Design the fastener that holds one side of a 92 mm fan to a stack of cooling fins; a second one holds the other side. Origin: the fan's centre line, at the middle of the stack. y runs along the air towards the fan, x to the side, z up.

1. The fan's outer face, with soft pads, is at y = 59.5. Its corner holes, 4.3 mm, are at x = 41.25, z = ±41.25. Its side, with pads, is at x = 46.5.
2. The fins are 0.4 mm thick at a pitch of 2.35 mm, with a gap at z = 0. Their side edge is at x = 47.5. They have a ledge facing away from the fan at y = 17.5, from x = 44.5 outwards, with a 0.7 mm barb at x = 46.4.
3. Pull the fan in with about 17 N.
4. Fit and release by hand, under 30 N, many times.
5. Warm indoor air. 120,000 a year.

Spring wire does the whole job in one piece: stainless 301, 1 mm thick, bent on a CNC machine with a single radius of 1.5 mm and straights between the bends.

Each end is a 4.5 mm hook that drops into a corner hole. From there the wire crosses the pad, runs back along the fan's side at x = 47.2 and turns towards the middle. These long arms are the spring. Two legs then enter the fins' gaps, and two straight runs, at z = ±6.75 to ±16.75, lie behind the ledge. Each run bears on three or four fins, so no single thin edge takes the pull. The legs sit 0.3 mm off the middle of their gaps, which gives the bends room beside the fins.

Between the runs the wire forms a finger loop, 12.5 mm wide inside, that stands out 6.3 mm past the fins. Pulling it back and outward lifts the runs over the barbs. The pull and the opening force are estimates, to be tested on first samples.

The program draws the clip in its free shape, not as it sits when fitted: bent to the fitted shape, it would have no tension in it and pull with under 1 N, not 17 N. At an estimated 4 N/mm, 17 N takes about 4.2 mm of stretch. The wires along the fan's side are therefore 4.2 mm shorter, which puts the free clip's hook bends at y = 55.7; fitting draws them out to 59.9.

CAD program (OpenSCAD, mm):

```openscad
// Fan clip, drawn in its free shape, not as it sits when fitted.

$fn = 96;

FIN_PITCH = 2.35;
FIN_Y = 32.5;
LEDGE_Y = 17.5;
FAN_T = 25;
PAD_PROUD = 1;
WIRE_D = 1;
WIRE_R = 1.5;
FAN_FACE = FIN_Y + FAN_T + 2 * PAD_PROUD;
STRETCH = 4.2;  // fitting draws the hooks this much further from the runs, for a pull of about 17 N
HOOK_X = 42;
HOOK_Y = FAN_FACE + 0.4 - STRETCH;
HOOK_Z = 40.8;
HOOK_L = 4.5;
BEND_ROOM = 0.3;  // the legs lie off the middle of their gaps, so that the bends clear the fins
ARM_X = 47.2;
KNEE_Z = 7 * FIN_PITCH + BEND_ROOM;
LOOP_Z = 3 * FIN_PITCH - BEND_ROOM;
RUN = [45.5, LEDGE_Y - WIRE_D / 2];
CLIP_HALF = [
    [HOOK_X, HOOK_Y - HOOK_L, HOOK_Z],
    [HOOK_X, HOOK_Y, HOOK_Z],
    [ARM_X, HOOK_Y, HOOK_Z],
    [ARM_X, 43.5, HOOK_Z],
    [49.3, 41.5, KNEE_Z],
    [RUN.x, RUN.y, KNEE_Z],
    [RUN.x, RUN.y, LOOP_Z],
    [53.3, 22.8, LOOP_Z]
];
CLIP_LINE = concat(
    CLIP_HALF,
    [for (i = [len(CLIP_HALF) - 1 : -1 : 0]) let (p = CLIP_HALF[i]) [p.x, p.y, -p.z]]
);

function unit(v) = v / norm(v);

// v turned about the unit vector axis
function turn(v, axis, angle) =
    v * cos(angle) + cross(axis, v) * sin(angle) + axis * (axis * v) * (1 - cos(angle));

// Direction of the straight after point i, and the bend at point i
function heading(points, i) = unit(points[i + 1] - points[i]);
function bend_axis(points, i) = unit(cross(heading(points, i - 1), heading(points, i)));
function bend_angle(points, i) = acos(heading(points, i - 1) * heading(points, i));

// Sideways direction of the wire on the straight after point i, carried through the bends without twist
function side(points, i) =
    i == 0 ? [1, 0, 0]
           : turn(side(points, i - 1), bend_axis(points, i), bend_angle(points, i));

function ring(centre, x, y, d) =
    [for (j = [0 : $fn - 1]) let (a = 360 * j / $fn) centre + d / 2 * (cos(a) * x + sin(a) * y)];

function end_ring(points, i, straight, d) =
    let (x = side(points, straight))
    ring(points[i], x, cross(heading(points, straight), x), d);

function bend_rings(points, i, radius, d) =
    let (
        along = heading(points, i - 1),
        axis = bend_axis(points, i),
        angle = bend_angle(points, i),
        inward = cross(axis, along),
        setback = radius * tan(angle / 2),
        centre = points[i] - along * setback + inward * radius,
        x = side(points, i - 1),
        y = cross(along, x),
        steps = ceil($fn * angle / 360)
    )
    [for (k = [0 : steps])
        let (a = angle * k / steps)
        ring(centre - radius * turn(inward, axis, a), turn(x, axis, a), turn(y, axis, a), d)];

// A round wire along the points, with each corner rounded to the radius.
module bent_wire(points, radius, d) {
    last = len(points) - 1;
    rings = concat(
        [end_ring(points, 0, 0, d)],
        [for (i = [1 : last - 1]) each bend_rings(points, i, radius, d)],
        [end_ring(points, last, last - 1, d)]
    );
    top = (len(rings) - 1) * $fn;

    polyhedron(
        points = [for (r = rings) each r],
        faces = concat(
            [[for (j = [0 : $fn - 1]) j]],
            [for (k = [0 : len(rings) - 2], j = [0 : $fn - 1])
                let (a = k * $fn + j, b = k * $fn + (j + 1) % $fn)
                [a, a + $fn, b + $fn, b]],
            [[for (j = [$fn - 1 : -1 : 0]) top + j]]
        ),
        convexity = 10
    );
}

module clip() {
    bent_wire(CLIP_LINE, WIRE_R, WIRE_D);
}

clip();
```
